A robot's hollow base stands on a pedestal and needs a removable floor cover that lets about 3 litres of air a second pass in and out, 600 a year. It closes a 96 x 64 mm window from below and meets four M4 threads at ±56 and ±35 mm from the window's centre, in a channel 90 mm wide and only 4.5 mm deep above the pedestal. A 90 x 58 x 5 mm filter pad with a self-adhesive rim lies on its upper face, centred in the window, and keeps out dust in a dry workshop.

The cover carries only a filter, so depth and airflow settle it. I laser-cut it from 1.5 mm DC01 and zinc-plate it. M4 button heads are 2.2 mm high, which leaves 0.8 mm above the pedestal; a 3 mm sheet would push them out of the channel.

At 124 x 84 mm it overlaps the window by 14 and 10 mm and clears the channel by 3 mm a side. Four 4.5 mm holes take the screws.

Eight slots of 44 x 6 mm give about 2,050 mm² of opening, so 3 litres a second passes at 1.5 m/s. Their 9.5 mm pitch leaves 3.5 mm bars under the pad. The slotted field ends 7 mm or more inside the pad's edge, which leaves plain metal for the adhesive rim.

The model, in OpenSCAD:

```openscad
// Bottom plate.

$fn = 96;

eps = 0.01;

CLEAR_4 = 4.5;

// Each place and its mirror image across the centre line.
function paired(places) = [for (p = places, side = [1, -1]) [p[0], side * p[1]]];

BOTTOM_PLATE = [124, 84, 1.5];
BOTTOM_X = 6;
BOTTOM_SCREWS = paired([[BOTTOM_X - 56, 35], [BOTTOM_X + 56, 35]]);
AIR_SLOT = [44, 6];
AIR_SLOTS = 8;
AIR_SLOT_PITCH = 9.5;

// A laser-cut plate with holes (diameter, places).
module flat_plate(size, radius, holes) {
    linear_extrude(size[2])
        difference() {
            offset(r = radius)
                square([size[0] - 2 * radius, size[1] - 2 * radius], center = true);
            for (hole = holes, place = hole[1])
                translate(place)
                    circle(d = hole[0]);
        }
}

// A round-ended slot along y, size = [overall length, width].
module slot(size) {
    hull()
        for (side = [1, -1])
            translate([0, side * (size[0] - size[1]) / 2])
                circle(d = size[1]);
}

PLATE_R = 5;
BOTTOM_PLATE_HOLES = [[CLEAR_4, [for (p = BOTTOM_SCREWS) [p[0] - BOTTOM_X, p[1]]]]];

difference() {
    flat_plate(BOTTOM_PLATE, PLATE_R, BOTTOM_PLATE_HOLES);
    translate([0, 0, -eps])
        linear_extrude(BOTTOM_PLATE[2] + 2 * eps)
            for (i = [0 : AIR_SLOTS - 1])
                translate([(i - (AIR_SLOTS - 1) / 2) * AIR_SLOT_PITCH, 0])
                    slot(AIR_SLOT);
}
```
